An operator in gloves sets a burning torch's height with this part, a millimetre at a time.

Distances run outward along the shaft from the face of its fixed bush.

- The steel shaft is 6 mm in diameter, ends at 11 mm and has a 2 mm cross hole at 5 mm.
- The bush has a hexagon 15 mm across flats behind the datum and must not be rubbed.
- One turn moves the torch 30 mm.
- Torque: about 0.1 N m, either way.
- Fingers need to reach behind the rim.
- Environment: rain, scale and radiant heat.
- 300 a year.

With 30 mm of lift to a turn, fine setting depends on the rim. At 38 mm in diameter, 1 mm of height is π x 38/30 = 4 mm of finger travel, which a gloved hand can judge. The torque of 0.1 N m needs only 5 N there.

The wheel is turned from 6061-T6 bar, then anodised against rain. Six flutes, 1.6 mm deep, are milled into the rim for grip.

The rim is 11 mm wide and starts 19 mm from the bush, on a slim 13 mm hub, so there is room for fingers behind it. The hub itself starts 0.5 mm from the bush and cannot rub.

A reamed 6 mm bore takes the shaft and stops inside the wheel, which leaves the front closed to dirt. A 2 mm pin through hub and shaft carries the torque; it drives out with a punch.

The part in CadQuery (millimetres):

```python
"""Handwheel. z runs outward along the shaft, and the face of the bush lies at z = 24."""

import cadquery as cq

EDGE = 0.4
LIFT_SHAFT_D = 6
WHEEL_D, WHEEL_HUB_D, WHEEL_HUB_X, WHEEL_BACK_X, WHEEL_FRONT_X, WHEEL_PIN_X, WHEEL_FLUTES = 38, 13, 24.5, 43, 54, 29, 6
LIFT_PIN_HOLE_D = 2
FLUTE_D, FLUTE_DEPTH = 11.113, 1.6
FLUTE_R = WHEEL_D / 2 - FLUTE_DEPTH + FLUTE_D / 2

HANDWHEEL = [
    (WHEEL_HUB_D / 2 - EDGE, WHEEL_HUB_X),
    (WHEEL_HUB_D / 2, WHEEL_HUB_X + EDGE),
    (WHEEL_HUB_D / 2, WHEEL_BACK_X),
    (WHEEL_D / 2 - 1, WHEEL_BACK_X),
    (WHEEL_D / 2, WHEEL_BACK_X + 1),
    (WHEEL_D / 2, WHEEL_FRONT_X - 1.5),
    (WHEEL_D / 2 - 1.5, WHEEL_FRONT_X),
    (0, WHEEL_FRONT_X),
    (0, WHEEL_PIN_X + 9.74),
    (LIFT_SHAFT_D / 2 - 0.1, WHEEL_PIN_X + 8),
    (LIFT_SHAFT_D / 2 - 0.1, WHEEL_PIN_X + 7),
    (LIFT_SHAFT_D / 2, WHEEL_PIN_X + 7),
    (LIFT_SHAFT_D / 2, WHEEL_HUB_X + EDGE),
    (LIFT_SHAFT_D / 2 + EDGE, WHEEL_HUB_X),
]

wheel = cq.Workplane("XZ").polyline(HANDWHEEL).close().revolve(360, (0, 0), (0, 1))

flutes = (
    cq.Workplane("XY", origin=(0, 0, WHEEL_BACK_X - 1))
    .polarArray(FLUTE_R, 0, 360, WHEEL_FLUTES)
    .circle(FLUTE_D / 2)
    .extrude(WHEEL_FRONT_X - WHEEL_BACK_X + 2)
)

pin_hole = (
    cq.Workplane("YZ", origin=(0, 0, WHEEL_PIN_X))
    .circle(LIFT_PIN_HOLE_D / 2)
    .extrude(WHEEL_HUB_D, both=True)
)

result = wheel.cut(flutes).cut(pin_hole)
```
